- Cover over the drive of a gripper finger, where the finger meets the palm. It keeps fingers and dirt out; a metal mount underneath carries the grip.
- Datum: the knuckle pin's axis, with x toward the finger's back and z along the finger.
- Mount: a 40 mm round flange centred at x = 11, its top at z = -12.5. Four M2.5 cap screws on a 17 mm radius, at 55, 125, 235 and 305° from x, clamp cover, flange and gasket to the palm.
- On it stands a fin 8 mm wide, from x = -4.5 to a back of radius 20.2 mm about the pin, with its foot at x = 22.5, z = -8. Crank plates beside it make the moving parts 12.4 mm wide.
- A switch lead comes out of the fin's back at z = -2.5 and goes down through the flange at x = 24, there in a 2 mm sleeve.
- The finger is 22 mm wide, swings 61° forward and grips with 25 N, 70 mm from the pin. Its lower edge, when open, runs from (0, -6) nearly level to (5, -5.9), then toward (26, 2); in front of the pin its cheeks are round, 6 mm about the pin.
- Hand contact, drips. 400 a year.

With some draft the cover could be moulded with a straight pull along z, but the hood's side walls are over 4 mm thick and would sink. At 400 a year I sinter it in PA12, which needs no tool, and tumble it smooth.

- A round foot, 40 mm across and 4 mm high, matches the flange. The hood rises from it and narrows to the finger's 22 mm.
- The hood's top edge runs 0.8 mm under the finger's edge, so the gap looks even when the finger is open.
- Inside, a slot 13 mm wide clears the crank plates by 0.3 mm a side. It clears the fin by 0.3 mm in front and by 0.3 to 0.6 mm behind. A channel at the back takes the switch lead.
- A low shroud with a ramp shuts the front of the knuckle, where things could catch.
- 1.8 mm of nylon lies under each screw head. The 5.1 mm head recesses run out through the rim, because a closed one would leave a wall of less than 0.45 mm.
- The mount takes the grip, but its four screws hold it to the palm through this nylon. The 25 N grip tilts the flange with up to 2.2 N·m and pulls at most 40 N on a front screw's head. Tightening loads the nylon more: at 0.1 N·m a screw clamps with some 200 N. With the grip that makes up to 240 N on the 9.3 mm² under the head, or 26 N/mm², against some 45 that PA12 bears for a short time. So the screws get no more than 0.1 N·m. The nylon creeps under them, so they are tightened again after a day; a trial must still show that each keeps over 40 N, or the flange lifts.

CAD program (CadQuery, mm):

```python
"""Finger base. A cover over the mount, which carries the grip; the screws that hold the mount clamp through this cover."""

import math
import cadquery as cq

SMALL_SCREW = 2.5
FINGER_W = 22
FINGER_PLAY = 0.3
SCREW_X = 11
SEAT_Z = -15
GASKET_T = 0.5
BASE_D, BASE_T, BASE_SCREW_R, BASE_SCREW_ANGLES, BASE_RECESS = 40, 4, 17, (55, 125, 235, 305), 5.1
MOUNT_FLANGE = 2
LUG_R = 4.5
FIN_R = 20.2
FIN_FOOT = (22.5, -8)
OPEN_ANGLE, SLOT_OFFSET = -45, 6  # angle of the crank's slot when the finger is open, and how far it passes the knuckle: here they only set the height of the limit switch, where its lead starts
INSIDE_W = 13
KNUCKLE_R = 6
SEAM_LINE, KEYHOLE = ((2, -7), (26, 2)), (7.2, -5.6, 3)  # between base and near segment, and the round relief at its front end
RIM_NOTCH = (5, 1.5, 2.2)  # in the base's flange, on both sides
FLUTE, FLUTE_FOOT, FLUTE_LEAN = 5, (20.4, 12.9), 8  # up each back corner of the base, from its screw
SHROUD_TOP, RAMP, PLINTH = 2.6, (-7.4, -4), (-5, 9, 21, 3)  # the base shuts the knuckle's front: foot and top of its ramp; front, back, width and corners of the plinth under the cheeks


def sin(a):
    return math.sin(math.radians(a))


def cos(a):
    return math.cos(math.radians(a))


def tan(a):
    return math.tan(math.radians(a))


BASE_SCREWS = [(BASE_SCREW_R * cos(a), BASE_SCREW_R * sin(a)) for a in BASE_SCREW_ANGLES]
CLEARANCE = {2: 2.4, 2.5: 2.9, 3: 3.4, 4: 4.5, 12: 13.5}


def chamfered(profile):
    """The corners (radius, z) of a turned profile; a third number is the chamfer at that corner."""
    corners = []
    for k, (r, z, *chamfer_size) in enumerate(profile):
        if not chamfer_size:
            corners.append((r, z))
            continue
        for other in (profile[k - 1], profile[(k + 1) % len(profile)]):
            part = chamfer_size[0] / math.dist((r, z), other[:2])
            corners.append((r + (other[0] - r) * part, z + (other[1] - z) * part))
    return corners


def turned(profile):
    return cq.Workplane("XZ").polyline(chamfered(profile)).close().revolve(360, (0, 0, 0), (0, 1, 0))


MOUNT_TOP = SEAT_Z + GASKET_T + MOUNT_FLANGE
NUT_OPEN = SCREW_X * tan(OPEN_ANGLE) + SLOT_OFFSET / cos(OPEN_ANGLE)
SWITCH_LEAD = (13, 2, 0.7)


def side_plate(points, half):
    """An outline (x, z) of the finger seen from its side, as thick as half to each side of the middle."""
    return cq.Workplane("XZ").polyline(points).close().extrude(half, both=True)


def finger_body(rows):
    sections = []
    for z, front, back, half, corner in rows:
        section = (
            cq.Sketch()
            .rect(back - front, 2 * half)
            .vertices(">X")
            .fillet(corner)
            .reset()
            .vertices("<X")
            .fillet(1.5)
            .reset()
        )
        outline = section.wires().val()
        sections.append(outline.moved(cq.Location(cq.Vector((front + back) / 2, 0, z))))
    return cq.Workplane(obj=cq.Solid.makeLoft(sections))


def seam_z(x):
    (x0, z0), (x1, z1) = SEAM_LINE
    return z0 + (x - x0) * (z1 - z0) / (x1 - x0)


BASE_SCREW_SEAT = 1.8

top, hood = MOUNT_TOP + BASE_T, [(MOUNT_TOP + 1, 1, 26.5, 13, 9), (-6, 1, 24.4, 11.4, 7.4), (4, 1, 22.8, 11, 7)]
front, back, foot = -LUG_R - FINGER_PLAY, FIN_R + 2 * FINGER_PLAY, FIN_FOOT[0] + FINGER_PLAY

base = (
    finger_body(hood)
    .cut(side_plate([(0, seam_z(0) - 0.8), (30, seam_z(30) - 0.8), (30, 10), (0, 10)], BASE_D))
    .cut(cq.Workplane("XZ").circle(KNUCKLE_R + 2.5).extrude(BASE_D, both=True))
)

plinth = (
    cq.Workplane("XY", origin=(PLINTH[0], 0, -KNUCKLE_R - 2 * FINGER_PLAY - BASE_T))
    .box(PLINTH[1] - PLINTH[0], PLINTH[2], BASE_T, centered=(False, True, False))
    .edges("|Z")
    .fillet(PLINTH[3])
)
base = base.union(plinth)
base = base.cut(cq.Workplane("XZ").center(*KEYHOLE[:2]).circle(KEYHOLE[2] / 2).extrude(FINGER_W, both=True))

for side in (-1, 1):
    flute = (
        cq.Workplane("XY")
        .cylinder(2 * FINGER_W, FLUTE / 2)
        .rotate((0, 0, 0), (1, 0, 0), side * FLUTE_LEAN)
        .translate((FLUTE_FOOT[0], side * FLUTE_FOOT[1], top))
    )
    base = base.cut(flute)

flange = turned([(0, MOUNT_TOP), (BASE_D / 2, MOUNT_TOP), (BASE_D / 2 - 0.3, top, 1), (0, top)])
base = base.union(flange.translate((SCREW_X, 0, 0)))
base = base.cut(
    cq.Workplane("XY", origin=(SCREW_X, 0, MOUNT_TOP))
    .pushPoints([(0, -BASE_D / 2), (0, BASE_D / 2)])
    .rect(RIM_NOTCH[0], 2 * RIM_NOTCH[1])
    .extrude(RIM_NOTCH[2])
)

# the shroud, and its ramp
lip = math.degrees(math.asin(SHROUD_TOP / KNUCKLE_R))
shroud = (
    cq.Workplane("XZ")
    .moveTo(RAMP[0], top - 1)
    .lineTo(0, top - 1)
    .lineTo(0, -KNUCKLE_R)
    .threePointArc((KNUCKLE_R, 0), (KNUCKLE_R * cos(lip), SHROUD_TOP))
    .lineTo(-KNUCKLE_R * cos(lip), SHROUD_TOP)
    .threePointArc((-KNUCKLE_R * cos(lip / 2), KNUCKLE_R * sin(lip / 2)), (-KNUCKLE_R, 0))
    .lineTo(-KNUCKLE_R, RAMP[1])
    .close()
    .extrude(INSIDE_W / 2 - FINGER_PLAY, both=True)
)
base = base.union(shroud)

# room for the mount's fin and the crank
room = [(front, MOUNT_TOP), (foot, MOUNT_TOP), (foot, FIN_FOOT[1]), (back, 0), (back, 10), (front, 10)]
base = base.cut(side_plate(room, INSIDE_W / 2))

# the way of the limit switch's lead
lead = SCREW_X + SWITCH_LEAD[0] + SWITCH_LEAD[1] / 2
lead_way = [
    (FIN_R, MOUNT_TOP),
    (lead, MOUNT_TOP),
    (lead, MOUNT_TOP + 1.5),
    (foot + 1, FIN_FOOT[1]),
    (back + 1.3, NUT_OPEN + 1),
    (FIN_R, NUT_OPEN + 1),
]
base = base.cut(side_plate(lead_way, SWITCH_LEAD[1] / 2))

screw_seat = (SCREW_X, 0, MOUNT_TOP + BASE_SCREW_SEAT)
base = base.cut(
    cq.Workplane("XY", origin=screw_seat)
    .pushPoints(BASE_SCREWS)
    .circle(CLEARANCE[SMALL_SCREW] / 2)
    .extrude(-BASE_T)
)
for angle in BASE_SCREW_ANGLES:  # the heads' recesses run out at the rim, where a wall would be too thin to form
    recess = (
        cq.Workplane("XY")
        .center(BASE_SCREW_R + BASE_RECESS / 2, 0)
        .slot2D(2 * BASE_RECESS, BASE_RECESS)
        .extrude(3 * BASE_T)
        .rotate((0, 0, 0), (0, 0, 1), angle)
        .translate(screw_seat)
    )
    base = base.cut(recess)

result = base
```
